Twelve of these are needed a year to floor the middle of a wheelchair platform, four on each, side by side on both halves of the deck. Each fills a bay 70 mm wide that runs from 6 to 500 mm out from the centre seam. Measured from the seam, it rests on a bar that reaches to 10 mm and on 40 mm beams centred at 98, 250, 330 and 480 mm. The beams at 98 and 480 take M6 screws, and in the rear bay of each half a hinge along the seam takes one M4 at 22 mm, all on the strip's centre line. A chair wheel of 858 N rolls over it, usually about 288 mm out, and an attendant's heel may press on it anywhere with 1,000 N. The same piece should serve both halves.

The heel decides the thickness. Beside the seam the strip spans 68 mm, but the gap between the beams at 98 and 250 mm is wider, 112 mm. Only the beam at 98 holds the strip down there, so the moment is at most 1,000·112/(3√3) = 21,550 N mm.

In 2 mm sheet, 69 mm wide, that gives 469 MPa, over the 355 at which S355 yields. A real heel spreads its load, but over 60 mm of that gap it still gives 469·(1 − 60²/(4·112²))^1.5 = 419 MPa. In S355 the strip could therefore stay bent there, so I make it of S500MC, which yields at 500. With that I keep 2 mm and test that spot. At 1.5 mm the stress would be 833 MPa. Under the usual wheel track the beams leave a gap of only 40 mm, which is far milder.

The strip is a flat laser-cut blank, 69 x 494 mm, which leaves 1 mm to its neighbour for paint and cutting error. All three holes lie on its centre line, so it can be turned over for the other half. It is powder coated and needs no folding.

CAD program (CadQuery, mm):

```python
"""Deck strip."""

import cadquery as cq

DECK = 1000
SHEET = 2  # S500MC, since a heel would bend S355 for good
PROFILE = 40
SIDE_Y, INNER_Y = (DECK - PROFILE) / 2, 98
CLEAR = {3: 3.4, 4: 4.5, 5: 5.5, 6: 6.6, 8: 9}  # clearance holes
SEAM, SEAM_GAP = 6, 1  # half the gap between the halves; gap between strips
STRIP_X = (-127, -81, -11, 59, 129)  # the seams
STRIP_W = STRIP_X[3] - STRIP_X[2]
SPARE_HOLE = 5
HINGE_HOLE_Y = 22


def panel(rear, front):
    return (
        cq.Workplane("XY", origin=(rear, SEAM, 0))
        .box(front - rear, DECK / 2 - SEAM, SHEET, centered=False)
        .edges("|Z")
        .fillet(1)
    )


def panel_holes(body, screws, hinge=(), spare=()):
    """Screw holes, the hinge's holes and spare holes."""
    for places, d in ((screws, CLEAR[6]), ([(x, HINGE_HOLE_Y) for x in hinge], CLEAR[4]), (spare, SPARE_HOLE)):
        if places:
            body = body.cut(cq.Workplane("XY").pushPoints(places).circle(d / 2).extrude(SHEET))
    return body


strip = panel((SEAM_GAP - STRIP_W) / 2, (STRIP_W - SEAM_GAP) / 2)
strip = panel_holes(strip, [(0, y) for y in (INNER_Y, SIDE_Y)], [0])

result = strip
```
